- Holds the barrel cover of a hand dispenser down in its body; undone by hand for cleaning.
- Datum: the shoulder at the top of the body, 54.5 mm across.
- Body: a 51.6 mm outside thread, pitch 1.5, stands 4.5 mm above the shoulder.
- Cover: a 37 mm tube on the axis, passing right through. Its flange is 45 mm across; the flange's top is 6.5 mm above the shoulder at the tube and slopes 0.3 mm down to the edge.
- A moving sleeve comes down to 9.5 mm above the shoulder.
- Load: the sleeve's upper stop is fixed to the cover, so a 60 N jerk pulls the cover upwards.
- Splashes of acid; steam at 121 °C.
- 5,000 a year.

The 60 N jerk goes from the flange into the ring's floor and out to the thread. Spread round 45 mm it is 0.42 N/mm. With a lever of about 5 mm and a floor 2.3 mm thick there, bending comes to some 2.5 MPa. Polypropylene is ample and bears the steam.

The floor has the same slight cone as the flange, so the two bear on each other over the flange's whole width. The ring is 8 mm high and stops 0.5 mm short of the body's shoulder. It therefore clamps the cover before it can bottom. The top face ends 8.5 mm above the shoulder, 1 mm below the sleeve.

The hole is 37.3 mm, 0.15 mm clear of the tube all round. The thread engages over 4 mm.

At 55 mm outside, the ring runs on almost flush from the body and leaves 1.7 mm of wall round the thread. It is moulded with the parting at its mouth, and the threaded core unscrews.

The model, in CadQuery:

```python
"""Retainer ring, drawn upside down: z = 0 is its top face, 8.5 mm above the body's shoulder, and z runs down to its mouth.
BODY_TOP and RING_TOP are heights above the bench."""

from math import radians, tan
import cadquery as cq

DRAFT = 0.5
LEAN = tan(radians(DRAFT))
PLAY, DRAW = 0.3, 0.5  # between mouldings; left under a nut, so that it clamps before it bottoms
BODY_TOP = 310.5
RING_TOP = 319
BODY_THREAD = 51.6
RING_D = 55
COVER_D = 37

thread = BODY_THREAD
height = RING_TOP - BODY_TOP - DRAW
floor = 2

r = RING_D / 2
result = (
    cq.Workplane("XZ")
    .polyline([
        ((COVER_D + PLAY) / 2, 0),
        (r - height * LEAN * 1.2, 0),
        (r, height),
        (thread / 2, height),
        (thread / 2, floor + 0.3),
        (COVER_D / 2 + 4, floor + 0.3),
        ((COVER_D + PLAY) / 2, floor + 0.01),
    ])
    .close()
    .revolve(360, (0, 0, 0), (0, 1, 0))
    .faces("<Z")
    .edges(cq.selectors.RadiusNthSelector(-1))
    .fillet(0.5)
)
```
